A gripper spears bags with steel pins that swing on a shaft. Each pin needs a mount on that shaft, and pins bend or blunt, so a fitter must be able to change one without taking off the mount. Twelve to a machine, 480 a year.

The shaft is 25 mm in diameter, with an M6 thread, 13 mm deep, opposite each pin; the screw is an M6 x 16 button head. The pins sit 100 mm apart. Each has an 8 mm shank, 17 mm of which goes into the mount, and a groove 4.2 mm wide and 6 mm in diameter whose middle is 12 mm inside the mouth. The point stands 95 mm from the shaft's axis and carries up to 58 N sideways. A plate that slides up and down begins 56 mm from the axis on the side the pins swing to. Keep it light.

Mass on the gripper costs payload, and the forces are small: 58 N at the point is 5.5 N m about the shaft. So the mount is a block of aluminium 6061, milled.

It is 36 mm wide and 22 mm thick, with a 25 mm reamed bore that leaves 5.5 mm of wall. The M6 button screw goes through the top wall into the shaft, with 10.5 mm of thread there. It fixes place and angle at once, at a shear of about 5.5 / 0.0125 = 440 N.

The mouth lies 30 mm from the axis and its edges 31.3 mm, so the block clears the plate by more than 24 mm as it swings. An 8 mm reamed socket runs from there into the bore and gives the shank its full 17 mm. An M4 set screw from the side, 12 mm from the mouth, enters the pin's groove; loosen it and the pin draws out. Chamfers of 8 and 9 mm take off the corners that would catch on a bag.

The model, in CadQuery:

```python
"""Pin holder. The shaft's axis is z, with one end face on z = 0; the pin points to +y, so -y is up while the pins hang down."""

import cadquery as cq

SHAFT_D = 25
PIN_D = 8
PIN_GROOVE_AT = 12
HOLDER_W, HOLDER_T, HOLDER_DROP = 36, 22, 30
LEAD_IN = 0.5
CLEAR = {6: 6.6}

half = HOLDER_W / 2

HOLDER_BORE = cq.Workplane("XY").circle(SHAFT_D / 2).extrude(HOLDER_T)
HOLDER_SCREW = (
    cq.Workplane("XZ", origin=(0, -half, HOLDER_T / 2))
    .circle(CLEAR[6] / 2)
    .extrude(-half)
)
HOLDER_SOCKET = (
    cq.Workplane("ZX", origin=(0, HOLDER_DROP, HOLDER_T / 2))
    .circle(PIN_D / 2)
    .extrude(-(HOLDER_DROP - SHAFT_D / 2 + 1))
)
HOLDER_TAP = (
    cq.Workplane("YZ", origin=(half, HOLDER_DROP - PIN_GROOVE_AT, HOLDER_T / 2))
    .circle(4 / 2)
    .extrude(-((HOLDER_W - PIN_D) / 2 + 1))
)

holder = (
    cq.Workplane("XY")
    .center(0, (HOLDER_DROP - half) / 2)
    .rect(HOLDER_W, HOLDER_DROP + half)
    .extrude(HOLDER_T)
    .edges("|Z and <Y").chamfer(8)
    .edges("|Z and >Y").chamfer(9)
    .cut(HOLDER_BORE)
    .cut(HOLDER_SCREW)
    .cut(HOLDER_SOCKET)
    .cut(HOLDER_TAP)
    .faces(">Z").edges("%CIRCLE").chamfer(LEAD_IN)
    .faces(">Y").edges("%CIRCLE").chamfer(LEAD_IN)
)

result = holder
```
